Link between the thumb button and the pawl of a stepping dispenser. Heights from the pawl's pin with the button up; front is −y.

- Button: a Ø8.4 socket, 3 mm deep, with a flat at y = −3.3, its floor at z = 51.6. A 2.9 mm tapping screw reaches 7.5 mm below that.
- Guide tube: bore Ø11.9, with two opposite slots, left and right, at least 2.1 mm wide, 15 mm across. Their ends at z = 47.7 are the upper stop.
- A turning sleeve surrounds it, bore Ø19.7 near z = 5.
- Pawl: 3 mm wide, on a 2 × 8 mm pin at y = −7.5. A Ø2.5 spring at z = −5 pushes it forwards from y = −4.5.
- Return spring: Ø6.5, from z = −22.6 up to z = 12, 5 to 10 N.
- Lower stop: after 8.5 mm of travel, on a ring of Ø7.1 to 9.6 at z = −18.4, which turns with the sleeve but stays at its height.

It carries 50 N to the pawl or the lower stop. 20,000 a year.

The carrier slides without grease, so it is moulded in acetal.

It is a hollow column. The return spring goes up inside to z = 12. The column's lower end, at z = −9.9, lands on the lower stop's ring. They share about 24 mm², so 50 N gives 2 MPa.

Two wings, 1.85 mm thick at the top, run in the tube's slots, keep the pawl facing forwards and end at the upper stop. A collar of Ø19.4 centres the lower part in the sleeve with about 0.14 mm a side.

The pawl sits in a fork with a 3.2 mm gap and cheeks about 1.5 mm thick. The pin bears on 2 × 1.5 × 2 = 6 mm², so 50 N gives 8 MPa. Its holes are snug, and a shallow pocket seats the pawl's spring.

The top has a flat for the button's socket and a Ø2.3 pilot hole for the screw. Draft of 0.6° runs both ways from the collar, where the mould parts.

CAD program (CadQuery, mm):

```python
"""Pawl carrier. Its origin lies level with the pawl's pin.

DECK, SHELF, BUTTON_Z, STROKE_END, CAM_Z, PAWL_Z and WING_TOP are heights above the underside of the dispenser's foot.
"""

from math import asin, cos, radians, sqrt, tan
import cadquery as cq

DRAFT = 0.6
SLOPE = tan(radians(DRAFT))
STROKE = 8.5
PLAY = 0.15  # a side, between mouldings that run or slip together
DECK = 167.6
SHELF, SHELF_T = 95, 2.5
TUBE_D = 15
BUTTON_Z = 187
STEM_L = 16.5
SOCKET_D = 8.4
SOCKET_H = 3
SOCKET_FLAT = 3.3
PILOT_D = 2.3
RACK_Y = -15.3
RIB_T = 2.9
STROKE_END = 101  # where the pawl leaves the tooth that it drove
CAM_Z = SHELF + SHELF_T
BOSS_H = 6
SEAT_D = 6.9
SEAT_OUT = 9.4
PAWL_W = 3
PAWL_Y = -7.5
PAWL_L = 13.25
PAWL_OUT = asin((PAWL_Y - RACK_Y - RIB_T - 0.15) / PAWL_L)  # in a tooth, clear of its root
PAWL_Z = STROKE_END + STROKE + PAWL_L * cos(PAWL_OUT)
PAWL_SPRING_Y, PAWL_SPRING_Z = -4.5, -5
COLLAR_Z, COLLAR_R, SPRING_TOP, WING_T, WING_TOP = 4, 9.7, 12, 2, DECK + 2
PIN_D = 2
PIN_L = 8
FORK_W = 6.4

end, top = CAM_Z + BOSS_H + STROKE - PAWL_Z, BUTTON_Z - STEM_L + SOCKET_H - PAWL_Z
wings = WING_TOP - PAWL_Z - COLLAR_Z


def fork_outline(plane, inset):
    """The fork's section, drawn in by the draft."""
    r = COLLAR_R - 0.1 - inset
    outer, inner = FORK_W / 2 - inset, (PAWL_W + 0.2) / 2 + inset
    middle = (outer + inner) / 2
    back, slot = -1 - inset, PAWL_SPRING_Y - 0.8 + inset

    def rim(x):
        return (x, -sqrt(r**2 - x**2))

    return (
        plane.moveTo(-outer, back)
        .lineTo(outer, back)
        .lineTo(*rim(outer))
        .threePointArc(rim(middle), rim(inner))
        .lineTo(inner, slot)
        .lineTo(-inner, slot)
        .lineTo(*rim(-inner))
        .threePointArc(rim(-middle), rim(-outer))
        .close()
    )


carrier = (
    cq.Workplane("XZ")
    .polyline([
        (0, end),
        (SEAT_OUT / 2 - (COLLAR_Z - end) * SLOPE, end),
        (SEAT_OUT / 2, COLLAR_Z),
        (COLLAR_R, COLLAR_Z),
        (COLLAR_R, COLLAR_Z + 2),
        (SOCKET_D / 2 - PLAY + (top - COLLAR_Z - 2) * SLOPE, COLLAR_Z + 2),
        (SOCKET_D / 2 - PLAY, top),
        (0, top),
    ])
    .close()
    .revolve(360, (0, 0, 0), (0, 1, 0))
)
carrier = carrier.union(
    cq.Workplane("XY", origin=(0, 0, COLLAR_Z))
    .rect(TUBE_D + 2 * wings * SLOPE - 0.5, WING_T + 2 * wings * SLOPE - 0.15)
    .extrude(wings, taper=DRAFT)
)

# Fork for the pawl, with the spring's seat and snug holes for the pin, which the sleeve keeps in
fork_h = COLLAR_Z - PAWL_SPRING_Z + 2.5
fork = fork_outline(cq.Workplane("XY", origin=(0, 0, COLLAR_Z)), 0)
fork = fork_outline(fork.workplane(offset=-fork_h), fork_h * SLOPE).loft()
pin = cq.Workplane("YZ", origin=(0, PAWL_Y, 0)).circle(PIN_D / 2).extrude(PIN_L / 2, both=True)
spring_seat = cq.Workplane("XZ", origin=(0, PAWL_SPRING_Y, PAWL_SPRING_Z)).circle(1.4).extrude(2)
carrier = carrier.union(fork).cut(pin).cut(spring_seat)

flat = cq.Workplane("XY", origin=(0, PLAY - SOCKET_FLAT - 2, top - SOCKET_H - 0.3)).box(
    SOCKET_D, 2, SOCKET_H + 0.3, centered=(True, False, False)
)
bore = (
    cq.Workplane("XZ")
    .polyline([
        (0, end),
        (SEAT_D / 2 + 0.15, end),
        (SEAT_D / 2 - 0.1, SPRING_TOP),
        (2.4, SPRING_TOP),
        (2.05, top - 9),
        (PILOT_D / 2, top - 9),
        (PILOT_D / 2, top),
        (0, top),
    ])
    .close()
    .revolve(360, (0, 0, 0), (0, 1, 0))
)

result = carrier.cut(flat).cut(bore)
```
